A small anchor that gives M3 screws a thread beside 3 mm plywood, inside a drone.

- 18 per aircraft stand against the side of a frame and take a belly hatch's screw from below. The screw runs parallel to the plywood, 5.5 mm from its face.
- Each of these places has a 3.4 mm hole in the plywood, 3.5 mm above the lug's lower face, to locate it.
- 6 more lie flat behind a frame, over a hole, and take a screw that comes through the plywood from a speed controller.
- Thread: brass insert for a 4 mm hole, 4 mm long
- Pull: up to 11 N, from air pressure on the largest hatch
- Hatches are opened often; the thread must last
- 1,440 a year

One shape should do both jobs, so the insert's hole runs right through a plain block, 12 x 11 x 7 mm. Upright, the block's 12 x 7 side is glued to the frame. Flat, its 12 x 11 face is.

In the upright position 11 N spreads over 84 mm² of glue, only 0.13 MPa of shear. The screw pulls 5.5 mm from the plywood, so it also tips the block with 61 N·mm. Over a joint 12 wide and 7 high that peels at the top edge with 61 / (12 x 7² / 6) = 0.6 MPa. This is the larger stress, but sound glue on birch bears a few MPa, so it holds. A peg on that side drops into the plywood's hole and sets the block's place without a jig. The peg is round, so the block can still turn on it: set it upright with a small square while the glue is wet. Hold the square to a frame that crosses the plywood, not to the plywood's lower edge, which slopes with the belly. The peg is 3.2 mm thick, slightly tapered, and 2.5 long, so it stays inside the 3 mm sheet.

The two upright corners away from the peg are cut off by 3.5 mm.

Sintered PA12 takes heat-set inserts well, and hundreds of these blocks fill the gaps between larger parts in a powder bed. Even 1,440 a year do not call for a mould.

CAD program (CadQuery, mm):

```python
"""Hatch lug. Carries an insert for a hatch's screw, or for a speed controller's. The peg finds a hole in the plywood."""

import cadquery as cq

PLY = 3
LUG = (12, 11, 7)
INSERT_M3 = (4, 5.5)
CLEAR_M3 = 3.4

lug = (
    cq.Workplane("XY")
    .box(*LUG, centered=(True, True, False))
    .edges("|Z and >Y")
    .chamfer(3.5)
    .faces(">Z")
    .workplane(origin=(0, 0, LUG[2]))
    .hole(INSERT_M3[0])
)

peg = (
    cq.Workplane("XZ", origin=(0, -LUG[1] / 2, LUG[2] / 2))
    .circle(CLEAR_M3 / 2 - 0.1)
    .extrude(PLY - 0.5, taper=2)
)

result = lug.union(peg)
```
